Each arm of a quadcopter needs a bumper at its tip that is also the craft's foot. Datum: the motor's centre on the arm's underside, x outward, z up, in mm.

- Arm: 6 thick. Its tip's outline runs through (8, ±10.6), (11.5, ±8), (15.5, ±6.5) and ends at x = 21.5, ±2. A 7.5 hole goes through at the datum.
- Motor on top of the arm: up to 35.2 across.
- Motor screws, M3, come from below at 45° to the arm, 8 or 9.5 from the centre. The outer two may also hold the bumper.
- The ground must lie 7.5 below the arm; other parts of the craft hang down to 6.
- The craft weighs 1.5 kg and may come down on one foot.
- The bumper should stay on while the motor is off.
- 1,200 a year for five years, outdoors. Soft plastic can be moulded, not printed.

A bumper that snaps on and cushions landings has to be soft, so it is moulded in TPU; 1,200 a year over five years carries the mould.

A hood and a sole pinch the 6 mm arm in a 5.8 gap, with a 30° lead-in to push it on. A spigot, 7.3 across and 0.8 high, snaps into the arm's centre hole and holds the guard while the motor is off. It is ramped on the side that meets the arm first.

The hood is cut back to a radius of 18.5, which leaves 0.9 round the largest motor. The sole is 5.4 thick, and a tapered foot below it reaches the ground at 7.5, so parts that hang to 6 stay 1.5 clear. A core 4 deep leaves the foot a springy floor.

Slots take the two outer motor screws at either spacing, with 2.4 of sole under their heads. These two must be the next stock length up, 2 longer than the inner two, whose heads bear on the arm itself; they then reach only 0.4 less deep into the motor. The soft hood strips out of the mould without a slide.

CAD program (CadQuery, mm):

```python
"""Arm guard. The sole's top, which bears on the arm, lies at z = 0. Hood and sole pinch the arm's tip, the spigot snaps into its centre hole, and the two outer motor screws clamp the sole."""

from math import radians, sin, tan
import cadquery as cq

pad_t = 3
bottom_t = 3
arm_t = 6
belly_z = 1.5  # the craft stands on its four guards, with the belly pad and every screw this far off the floor
bottom_z = belly_z + pad_t
arm_z = bottom_z + bottom_t
m3_clear = 3.2
m3_head_clear = 6
stretch = 0.2  # the gap between hood and sole is this much less than the arm's thickness
draft = 1
arm_w = 13
motor_pattern = (16, 19)  # M3 motor faces 16 x 16 and 19 x 19, between opposite holes
shaft_clear_d = 7.5
arm_tip = [(15.5, 6.5, 3), (21.5, 2, 1.5)]
motor_pad = [(-13, arm_w / 2, 10), (-8, 10.6, 1), (-3, 10, 1), (-1, 8.2, 1.5), (1.5, 8.2, 1.5), (3.2, 10, 1), (8, 10.6, 1), (11.5, 8, 3), *arm_tip]
guard_sole_t, guard_lip_h, guard_crown_h = 5.4, 3.3, 2.3
guard_heel = [(-10, 2.2, 1.5), (-2.7, 2.7, 5), (0, 7.2, 4), (3.2, 10.5, 1), (8.2, 10.9, 1)]
guard_keel = [(11.5, 8, 3), (15.5, 5.6, 3), (19.5, 1.5, 1.5)]  # the toe at the bottom
guard_ankle = [(11.5, 8.8, 3), (16.5, 7.9, 3), (23.8, 2, 2)]  # at the sole's top
guard_toe = [(11.5, 9, 3), (16.5, 8.3, 3), (24.6, 2.2, 2)]  # at its widest
guard_crown = [(11.5, 8.6, 3), (16.5, 7.8, 3), (22.4, 1.8, 2)]  # at the top of the lip
motor_room_d = 37  # round a 2806.5 motor, 35.2 across at most
hood_lead_in, hood_lead_angle = 1, 30
guard_foot, guard_foot_taper = [(7.5, 2.5), (11.5, 4.8), (17, 1.8)], 30
guard_core, guard_core_depth = [(4.5, 1), (10.5, 2.8), (12, 5.8), (18.5, 1.3)], 4  # leaves the foot a springy floor
guard_spigot_h, guard_spigot_bore, guard_play = 0.8, 5, 0.1
guard_screw_seat = 2.4  # left under the heads of the two outer motor screws


def about_x(half):
    return [*half, *[(x, -y, *rest) for x, y, *rest in reversed(half) if y]]


def outline(corners, z=0):
    """A closed wire through corners (x, y, radius), at height z."""
    path = cq.Workplane("XY", origin=(0, 0, z))
    points = [cq.Vector(x, y, 0) for x, y, _ in corners]
    for i, (_, _, radius) in enumerate(corners):
        corner = points[i]
        back = (points[i - 1] - corner).normalized()
        ahead = (points[(i + 1) % len(points)] - corner).normalized()
        half_angle = back.getAngle(ahead) / 2
        trim = radius / tan(half_angle)
        start, end = corner + back * trim, corner + ahead * trim
        middle = corner + (back + ahead).normalized() * (radius / sin(half_angle) - radius)
        path = path.lineTo(start.x, start.y) if i else path.moveTo(start.x, start.y)
        path = path.threePointArc((middle.x, middle.y), (end.x, end.y))
    return path.close()


def tapered(corners, z, depth, taper):
    """A prism from z down, narrowing by taper degrees, with sharp corners."""
    wire = cq.Workplane("XY", origin=(0, 0, z)).polyline(corners).close().val()
    end = wire.offset2D(-depth * tan(radians(taper)), "intersection")[0].translate(cq.Vector(0, 0, -depth))
    return cq.Workplane(obj=cq.Solid.makeLoft([wire, end]))


motor_slot_r, motor_slot_travel = sum(motor_pattern) / 4, (motor_pattern[1] - motor_pattern[0]) / 2

reach, top, jaw = guard_toe[-1][0], arm_t + guard_lip_h, arm_t - stretch
spigot_r, room_r = shaft_clear_d / 2 - guard_play, motor_room_d / 2

sections = [
    outline(about_x([*guard_heel, *toe]), z).val()
    for z, toe in ((-guard_sole_t, guard_keel), (0, guard_ankle), (top - guard_crown_h, guard_toe), (top, guard_crown))
]
guard = cq.Workplane(obj=cq.Solid.makeLoft(sections, True))
guard = guard.cut(cq.Workplane("XY").circle(room_r).extrude(top))

# pocket for the arm's tip, with a lead-in under the hood
gap = (
    cq.Workplane("XZ")
    .polyline([(0, 0), (reach, 0), (reach, jaw), (room_r + hood_lead_in, jaw), (0, jaw + (room_r + hood_lead_in) * tan(radians(hood_lead_angle)))])
    .close()
    .revolve(360, (0, 0, 0), (0, 1, 0))
)
guard = guard.cut(outline(about_x(motor_pad[-4:])).extrude(top).intersect(gap))

# the foot
guard = guard.union(tapered(about_x(guard_foot), -guard_sole_t, arm_z - guard_sole_t, guard_foot_taper))
guard = guard.cut(tapered(about_x(guard_core), 0, guard_core_depth, draft))

spigot = cq.Workplane("XY").circle(spigot_r).extrude(guard_spigot_h)
ramp = (  # the spigot's ramp
    cq.Workplane("XZ")
    .polyline([(-shaft_clear_d / 2, 0), (0, guard_spigot_h), (-shaft_clear_d / 2, guard_spigot_h)])
    .close()
    .extrude(spigot_r, both=True)
)
guard = guard.union(spigot.cut(ramp))
guard = guard.copyWorkplane(cq.Workplane("XY")).circle(guard_spigot_bore / 2).cutThruAll()

for width, z in ((m3_clear, 0), (m3_head_clear, -guard_screw_seat)):  # the two outer motor screws
    guard = (
        guard.copyWorkplane(cq.Workplane("XY", origin=(0, 0, z)))
        .polarArray(motor_slot_r, -45, 90, 2)
        .slot2D(motor_slot_travel + width, width)
        .cutBlind(-arm_z)
    )

result = guard
```
